- A touch bumper for the nose of a 6.8 kg robotic mower that runs at 0.32 m/s. It must notice front and corner hits and let grass through to the blades.
- Datum: ground under the rear axle; x across, y aft, z up, in mm.
- It hangs on four 7 mm posts at (±41, -303) and (±126, -230), between the chassis floor at z 93 and plates at z 81.7. Ribs across the posts, and boxes round the springs, reach down from the floor to z 86.1.
- Travel: 10 aft, and 2.2° of swing either way.
- Springs, 6 across, push forward at x ±57 from y -286. They are 30 long at rest.
- Sensors above the floor at (±74, -292) read pairs of 10 × 4 magnets.
- Caster wheel: 70 across, 44 wide, axle at z 35, circling 11 from a swivel at (0, -275). Its 8 mm stem rises there into the chassis, from a crank that reaches about 35 out and stays below z 81.
- Screws at (±92, -268) and (±118, -200) hold the mower's shell to the chassis and need a driver from below.
- Worst blow: 150 N. Outdoors.
- 20,000 a year.

A bumper on four close guides would jam on a corner hit. Here only the front posts guide it, each by the inner edge of its slot with 0.3 mm of play. The rear windows leave about 3 mm each side, so the bumper can slide, swing or do both. The ends of all four slots stop it after 10 mm.

It is one ASA moulding: tough, weatherproof and coloured through. The wall is 4 mm, and so is the shelf that carries slots, spring seats and magnet pockets. The shelf is cut back round the caster and the chassis screws.

The band in the middle ends at z 70. Below it, seven teeth at a pitch of 23.3 mm reach down to z 52. The gaps of about 20 mm let grass through. The teeth are rounded behind, where the caster passes within 3 mm when the bumper is pushed in.

The mould parts along the lower edge, which steps up over the comb at 3° so that the halves don't scrape.

CAD program (FreeCAD, mm):

```python
"""Bumper."""

import math
import FreeCAD as App
import Part
from FreeCAD import Vector

DRAFT, FINE_DRAFT, SHUT_OFF = 1, 0.6, 3  # edges along which the mould's halves shut on each other lean most
DOWN = Vector(0, 0, -1)
SIDES = (1, -1)
GLUE_PLAY = 0.1
LARGE_MAGNET = (10, 4)
LEDGE_Z = 93
BUMPER_LINE = [(0, -339), (47, -335.5), (71, -330), (93, -321), (115, -302), (138, -273), (155, -233), (165, -182), (169, -146), (170, -114)]
BUMPER_Z, BUMPER_BAND, BUMPER_WALL, BUMPER_TRAVEL, COMB_HALF, COMB_PITCH, COMB_DEPTH = (52, 89), 70, 4, 10, 93, 23.3, 15
BUMPER_POSTS, BUMPER_TAB_Z = [(s * x, y) for x, y in ((41, -303), (126, -230)) for s in SIDES], (81.8, 85.8)
POST_D, BUMPER_YAW = 7, 2.2
BUMPER_SPRING_X, BUMPER_SPRING_Y, BUMPER_SENSOR = 57, (-316, -286), (74, -292)
BUMPER_MAGNETS = [(s * BUMPER_SENSOR[0], BUMPER_SENSOR[1] + y) for s in SIDES for y in (3.2, -8.3)]  # of each pair the rear one has its north pole up, the front one its south


def tan(degrees):
    return math.tan(math.radians(degrees))


def peg(at, way, length, d, draft=DRAFT):
    """A round boss or core pin: d across at its root, and tapering by the draft."""
    if draft:
        return Part.makeCone(d / 2, d / 2 - length * tan(draft), length, at, way)
    return Part.makeCylinder(d / 2, length, at, way)


def contour(corners, level, inset, axis):
    """A closed outline through corners (u, v, radius), drawn in by inset, on a plane across that axis."""
    place = {
        "z": lambda p: Vector(p.x, p.y, level),
        "x": lambda p: Vector(level, p.x, p.y),
        "y": lambda p: Vector(p.x, level, p.y),
    }[axis]
    points, edges, bends = [Vector(c[0], c[1], 0) for c in corners], [], []
    hand = math.copysign(1, sum(a.cross(b).z for a, b in zip(points, points[1:] + points[:1])))
    for k, corner in enumerate(points):
        a = (corner - points[k - 1]).normalize()
        b = (points[(k + 1) % len(points)] - corner).normalize()
        turn = math.atan2(a.cross(b).z, a.dot(b))
        p = corner + Vector(-a.y - b.y, a.x + b.x, 0) * (hand * inset / (1 + a.dot(b)))
        r = corners[k][2] - inset * math.copysign(1, turn * hand) if len(corners[k]) > 2 and corners[k][2] else 0
        if r:
            run = r * math.tan(abs(turn) / 2)
            middle = p + (b - a).normalize() * (r / math.cos(turn / 2) - r)
            bends.append((p - a * run, middle, p + b * run, r))
        else:
            bends.append((p, p, p, 0))
    for (start, middle, end, r), following in zip(bends, bends[1:] + bends[:1]):
        if r:
            edges.append(Part.Arc(place(start), place(middle), place(end)).toShape())
        edges.append(Part.makeLine(place(end), place(following[0])))
    return Part.Wire(edges)


def prism(corners, start, end, draft=DRAFT, axis="z"):
    """That outline at start, drafted toward end. Along x the corners are (y, z); along y they are (x, z)."""
    first = contour(corners, start, 0, axis)
    if draft:
        last = contour(corners, end, abs(end - start) * tan(draft), axis)
        return Part.makeLoft([first, last], True, True)
    way = {"x": Vector(1, 0, 0), "y": Vector(0, 1, 0), "z": Vector(0, 0, 1)}[axis]
    return Part.Face(first).extrude(way * (end - start))


def slab(u0, u1, v0, v1, start, end, r=0, draft=DRAFT, axis="z"):
    return prism([(u0, v0, r), (u1, v0, r), (u1, v1, r), (u0, v1, r)], start, end, draft, axis)


def rib(a, b, start, end, t=2, draft=FINE_DRAFT):
    """A rib along z from a to b in plan, t thick at its root."""
    side = Vector(a[1] - b[1], b[0] - a[0], 0).normalize() * (t / 2)
    return prism([(p[0] + side.x * s, p[1] + side.y * s) for p, s in ((a, 1), (b, 1), (b, -1), (a, -1))], start, end, draft)


def bumper_line(z, inset):
    """The bumper's front at that height, closed across its back."""
    points = [Vector(x, y, 0) for x, y in [(-x, y) for x, y in BUMPER_LINE[:0:-1]] + BUMPER_LINE]
    points = [points[0] + Vector(0, 16, 0), *points, points[-1] + Vector(0, 16, 0)]
    ways = [Vector(0, -1, 0)]
    for a, b, c in zip(points, points[1:], points[2:]):
        ways.append(((b - a).normalize() + (c - b).normalize()).normalize())
    ways.append(Vector(0, 1, 0))
    run = [0.0]
    for a, b in zip(points, points[1:]):
        run.append(run[-1] + (b - a).Length)
    points = [Vector(p.x - w.y * inset, p.y + w.x * inset, z) for p, w in zip(points, ways)]
    front = Part.BSplineCurve()
    front.interpolate(Points=points, Parameters=run)
    return Part.Wire([front.toShape(), Part.makeLine(points[-1], points[0])])


def bumper_body(wall=0):
    """The solid within the bumper's face, with its rounded top edge and slanted ends."""
    (low, high), end = BUMPER_Z, BUMPER_LINE[-1][1]
    levels = [(low, wall), (high - 3.5 - wall / 3, 1.6 + wall), (high - 1 - wall * 0.75, 2.7 + wall * 0.75), (high - wall, 5.2 + wall / 3)]
    body = Part.makeLoft([bumper_line(z, inset) for z, inset in levels], True, True)
    return body.common(prism([(-350, low), (end - 1 - wall, low), (end - 12 - wall, high + 1), (-350, high + 1)], -180, 180, 0, "x"))


def bumper_front(x):
    across = Part.makeLine(Vector(x, -400, 0), Vector(x, -250, 0))
    return bumper_line(0, 0).distToShape(across)[1][0][0].y


def bumper_within(inset):
    return Part.makeLoft([bumper_line(BUMPER_Z[0] - 1, inset + 0.5), bumper_line(BUMPER_Z[1] + 1, inset - 0.5)], True, True)


def bumper_window():
    """The gap for the comb; the mould's parting steps up along its ends."""
    return slab(-COMB_HALF, COMB_HALF, -400, -290, BUMPER_Z[0] - 1, BUMPER_BAND, 0, SHUT_OFF)


def bumper_shelf():
    """Round the nose, clear of the caster and of the shell's screws."""
    half = [(175, -345), (175, -180), (150, -180, 4), (112, -216, 6), (112, -254, 10), (104, -272, 8), (80, -280, 10), (33, -282, 4), (33, -318, 16)]
    return prism([*half, *((-c[0], *c[1:]) for c in half[::-1])], *BUMPER_TAB_Z[::-1])


def comb_rib(x, tip):
    """It runs up the bumper's face and over its top edge."""
    y, high = bumper_front(x), BUMPER_Z[1]
    profile = [(y - 1.5, tip), (y - 0.3, high + 0.6, 4), (y + 9, high + 0.6), (y + 9, high - 1), (y + 3.4, high - 1), (y + 2, tip)]
    return prism(profile, -200, 200, 0, "x").common(slab(x - 1.5, x + 1.5, -350, -300, tip, high + 1, 0, FINE_DRAFT))


def comb_tooth(x):
    y, (low, high) = bumper_front(x), BUMPER_Z
    tooth = [(y - 1.5, BUMPER_BAND), (y - 1, low, 4), (y + COMB_DEPTH - 2, low, 9), (y + COMB_DEPTH - 1.3, BUMPER_TAB_Z[1] + 1), (y + 3.3, BUMPER_TAB_Z[1] + 1), (y + 1.5, BUMPER_BAND)]
    return prism(tooth, -200, 200, 0, "x").common(slab(x - 1.7, x + 1.7, -350, -300, high, low - 1, 0, FINE_DRAFT))


bumper = bumper_body()
bumper = bumper.cut(bumper_body(BUMPER_WALL)).cut(bumper_within(11))  # leaves the top flange and the end returns
bumper = bumper.fuse([comb_rib(k * COMB_PITCH, BUMPER_Z[0] if abs(k) == 4 else BUMPER_BAND) for k in range(-4, 5)]).removeSplitter()
bumper = bumper.cut(bumper_window())
bumper = bumper.fuse([comb_tooth(k * COMB_PITCH) for k in range(-3, 4)]).removeSplitter()
bumper = bumper.fuse(bumper_shelf().common(bumper_within(8))).removeSplitter()
bumper = bumper.fuse([rib((s * BUMPER_SPRING_X - 4.5, BUMPER_SPRING_Y[0] - 1.1), (s * BUMPER_SPRING_X + 4.5, BUMPER_SPRING_Y[0] - 1.1), BUMPER_TAB_Z[1], LEDGE_Z - 0.6, 2.2) for s in SIDES]).removeSplitter()  # spring seats
bumper = bumper.fuse([rib((s * BUMPER_SPRING_X, BUMPER_SPRING_Y[0] - 1.1), (s * BUMPER_SPRING_X, BUMPER_SPRING_Y[0] - 7), BUMPER_TAB_Z[1], LEDGE_Z - 1.6) for s in SIDES]).removeSplitter()  # and their gussets
(d, height), top = LARGE_MAGNET, BUMPER_TAB_Z[1] + 6
for (x, rear), (_, front) in (BUMPER_MAGNETS[:2], BUMPER_MAGNETS[2:]):
    bumper = bumper.fuse(slab(x - d / 2 - 1.7, x + d / 2 + 1.7, front - d / 2 - 1.7, rear + d / 2 + 1.7, BUMPER_TAB_Z[1], top, 6))
bumper = bumper.removeSplitter()
for x, y in BUMPER_MAGNETS:
    for depth, bore in ((height, d + GLUE_PLAY), (6, d - 2)):
        bumper = bumper.cut(peg(Vector(x, y, top), DOWN, depth, bore, 0))
# Only the front posts guide it, each by its slot's inner edge, so it swings as well as slides; the rear windows stop it at rest, and all four slots when it is pushed in
r, swing = POST_D / 2 + 0.05, (BUMPER_POSTS[2][1] - BUMPER_POSTS[0][1]) * tan(BUMPER_YAW) + 0.5
for (x, y), s, (inner, outer, spare) in zip(BUMPER_POSTS, 2 * SIDES, 2 * [(0.3, 1.5, 0.5)] + 2 * [(swing, swing, 0)]):
    bumper = bumper.cut(slab(x - s * (r + inner), x + s * (r + outer), y - r - BUMPER_TRAVEL, y + r + spare, BUMPER_TAB_Z[0] - 1, BUMPER_TAB_Z[1] + 1, POST_D / 2, 0))

result = bumper.removeSplitter()
Part.show(result)
```
